- The last link but one of a robot wrist. It tilts in a fork and holds the drive that turns the tool.
- Datum: where tilt axis and tool axis cross.
- Fork: inner faces at ±96 mm along the tilt axis, rear wall 224 mm behind it.
- Pivots: 120 mm pilots ending at ±88 mm. Fifteen M10 screws on a 92 mm circle, with an 8 mm pin, drive one side; eight hold the other. The screws reach 19 mm in, but for two on the idle side, which also clamp a 3 mm cable bracket and reach 16 mm.
- Reducer: 148 mm pilot, seat 144 mm ahead, twelve M8 screws on a 166 mm circle.
- Motor: 100 mm square, 95 mm spigot, four M6 screws on a 115 mm circle, flange 96 mm ahead, reaching back to -109 mm. Its cables enter through the idle pivot.
- A cap closes the rear at -84 mm, with four M6 screws at ±73 mm along the tilt axis and ±30 mm across it.
- Zero setting: a 6 mm gauge hole for each axis, one on top and one on the idle side of the front. A notched sight plate for the tool axis lies on top, on two M4 screws 18 mm apart.
- Torque at the peak: 2,980 N m about the tilt axis, 1,450 N m about the tool axis.
- 300 a year.

Reducer and motor share one axis, and both pivots must cross it squarely. One ductile-iron casting with machined seats gives that, and a core forms the motor's room.

The rear is a box of 168 by 168 mm; the front is round, 186 mm across, to suit the reducer. The motor's room is 116 mm wide and 140 mm high. It is narrower along the tilt axis on purpose: 30 mm of metal remain behind each pivot face, so the M10 threads can be 22 mm deep and still end blind.

The pivot bosses end at ±93 mm, which leaves 3 mm to the fork on each side. Each has a 120 mm recess, 5 mm deep, to centre its pivot. An O-ring groove and the pin hole are cut on the driven side only. The idle side has a 64 mm opening for the cables.

Reducer seat and motor seat are cut in one set-up.

CAD program (CadQuery, mm):

```python
"""Tilt body."""

import math
import cadquery as cq

DRAFT = 2  # degrees
LEAD = 0.8
GROOVE_W = 3
GROOVE_H = 2
PITCH = {4: 0.7, 6: 1, 8: 1.25, 10: 1.5}
WAYS = {"+X": (1, 0, 0), "-X": (-1, 0, 0), "+Y": (0, 1, 0), "-Y": (0, -1, 0), "+Z": (0, 0, 1), "-Z": (0, 0, -1)}
CENTRE = ((0, 0),)


def facing(way, x=0, y=0, z=0):
    """The plane through a point whose normal looks that way."""
    return cq.Plane((x, y, z), WAYS["+Y" if way[1] == "X" else "+X"], WAYS[way])


def polar(r, angle):
    return r * math.cos(math.radians(angle)), r * math.sin(math.radians(angle))


def ring(d, count, first=0):
    return [polar(d / 2, first + 360 * k / count) for k in range(count)]


def corners(w, h):
    return [(u * w / 2, v * h / 2) for u, v in ((1, 1), (-1, 1), (-1, -1), (1, -1))]


def turned(profile, on, at=CENTRE):
    """Revolves (radius, height) about the plane's normal, at each of the points."""
    tool = cq.Workplane("XZ").polyline(profile).close().revolve(360, (0, 0, 0), (0, 1, 0)).val()
    return cq.Workplane(on).pushPoints(at).eachpoint(lambda loc: tool.moved(loc), True)


def tapped(on, at, d, depth):
    """`depth` is that of the full thread."""
    r, c = d / 2, round(d - PITCH[d] + 0.01, 1) / 2
    drilled = depth + 2 * PITCH[d]
    return turned([(0, 0.5), (r, 0.5), (r, -depth), (c, -depth), (c, -drilled), (0, -drilled - 0.6 * c)], on, at)


def reamed(on, at, d, depth, over=0.5):
    """`depth` is that of the full diameter."""
    r, drilled = d / 2, depth + 0.5
    return turned([(0, over), (r, over), (r, -drilled), (0, -drilled - 0.6 * r)], on, at)


def gauge_hole(on):
    """Each axis has one in both its links, on the same radius. A gauge with two pins enters the pair at the axis' zero, where the resolver is calibrated"""
    return reamed(on, CENTRE, 6, 5, over=2)


HOLLOW_D = 60
WHEEL_RING = ring(92, 16)
TILT_R = 93
TILT_REAR = -84
TILT_FRONT = 144
TRUNNION_SINK = 5
TRUNNION_FACE = 88  # from the tilt body's middle
MOTOR_FACE = 96

# outside
body = (
    cq.Workplane("YZ", origin=(TILT_REAR, 0, 0))
    .rect(168, 168)
    .extrude(186)
    .edges("|X")
    .fillet(50)
    .faces(">X")
    .edges()
    .fillet(12)
)
slope = math.atan2(TILT_R - 76, 92 - 70)
tangent = 10 * math.tan(slope / 2)  # from the corner to the ends of its 10 mm rounding
barrel = (
    cq.Workplane("XZ")
    .moveTo(70, 0)
    .lineTo(70, 76)
    .lineTo(92 - tangent * math.cos(slope), TILT_R - tangent * math.sin(slope))
    .tangentArcPoint((92 + tangent, TILT_R), relative=False)
    .lineTo(TILT_FRONT, TILT_R)
    .lineTo(TILT_FRONT, 0)
    .close()
    .revolve(360, (0, 0, 0), (1, 0, 0))
)
body = body.union(barrel)
for way, side in (("-Y", -1), ("+Y", 1)):
    cheek = cq.Workplane(facing(way, y=side * 64)).circle(72).extrude(TRUNNION_FACE + TRUNNION_SINK - 64, taper=DRAFT)
    body = body.union(cheek)

# the motor's room, open to the rear, and wider round the motor's flange
room = cq.Workplane(facing("-X", 93)).rect(116, 140).extrude(93 - TILT_REAR + 1).edges("|X").fillet(28)
flange_room = (
    cq.Workplane(facing("-X", 93))
    .moveTo(56, -42)
    .threePointArc((70, 0), (56, 42))
    .lineTo(-56, 42)
    .threePointArc((-70, 0), (-56, -42))
    .close()
    .extrude(12)
)
body = body.cut(room).cut(flange_room)

# seats of the reducer and its motor
seats = (
    cq.Workplane("XZ")
    .polyline(
        [
            (TILT_FRONT + 1, 0),
            (TILT_FRONT + 1, 74 + LEAD),
            (TILT_FRONT, 74 + LEAD),
            (TILT_FRONT - LEAD, 74),
            (129, 74),
            (129, 70),
            (113, 70),
            (113, 47.5 + LEAD),
            (113 - LEAD, 47.5),
            (MOTOR_FACE + math.sqrt(3), 47.5),  # a 30 degree lead-in for an O-ring
            (MOTOR_FACE, 48.5),
            (MOTOR_FACE, 67),
            (MOTOR_FACE - 8, 67),
            (MOTOR_FACE - 8, 0),
        ]
    )
    .close()
    .revolve(360, (0, 0, 0), (1, 0, 0))
)
body = body.cut(seats)
body = body.cut(tapped(facing("+X", TILT_FRONT), ring(166, 12, 15), 8, 17))

# Blind, so that no oil follows the screws. They are drilled from the motor's side, through a jig that sits in the pilot.
body = body.cut(tapped(facing("-X", MOTOR_FACE), ring(115, 4, 45), 6, 10))

# cap screws
body = body.cut(tapped(facing("-X", TILT_REAR), corners(146, 60), 6, 14))

# trunnion seats
for way, side in (("-Y", -1), ("+Y", 1)):
    pilot = turned(
        [(0, 0.5), (60 + LEAD, 0.5), (60 + LEAD, 0), (60, -LEAD), (60, -TRUNNION_SINK), (0, -TRUNNION_SINK)],
        facing(way, y=side * (TRUNNION_FACE + TRUNNION_SINK)),
    )
    body = body.cut(pilot)
    body = body.cut(tapped(facing(way, y=side * TRUNNION_FACE), WHEEL_RING[1:], 10, 22))

# seal groove and wheel dowel
driven = facing("-Y", y=-TRUNNION_FACE)
groove = cq.Workplane(driven).circle(55.25 + GROOVE_W / 2).circle(55.25 - GROOVE_W / 2).extrude(-GROOVE_H)
body = body.cut(groove)
body = body.cut(reamed(driven, WHEEL_RING[:1], 8, 9))

# cable way
cable_way = cq.Workplane(facing("+Y", y=TRUNNION_FACE)).circle((HOLLOW_D + 4) / 2).extrude(-32)
body = body.cut(cable_way)

# gauge holes
body = body.cut(gauge_hole(facing("+Z", 0, 28, -TILT_REAR)))
body = body.cut(gauge_hole(facing("+Y", TILT_FRONT - 12, TILT_R)))

# a notched plate, the sight for the tool axis
body = body.cut(tapped(facing("+Z", 34, 22, -TILT_REAR), ring(18, 2), 4, 10))

result = body
```
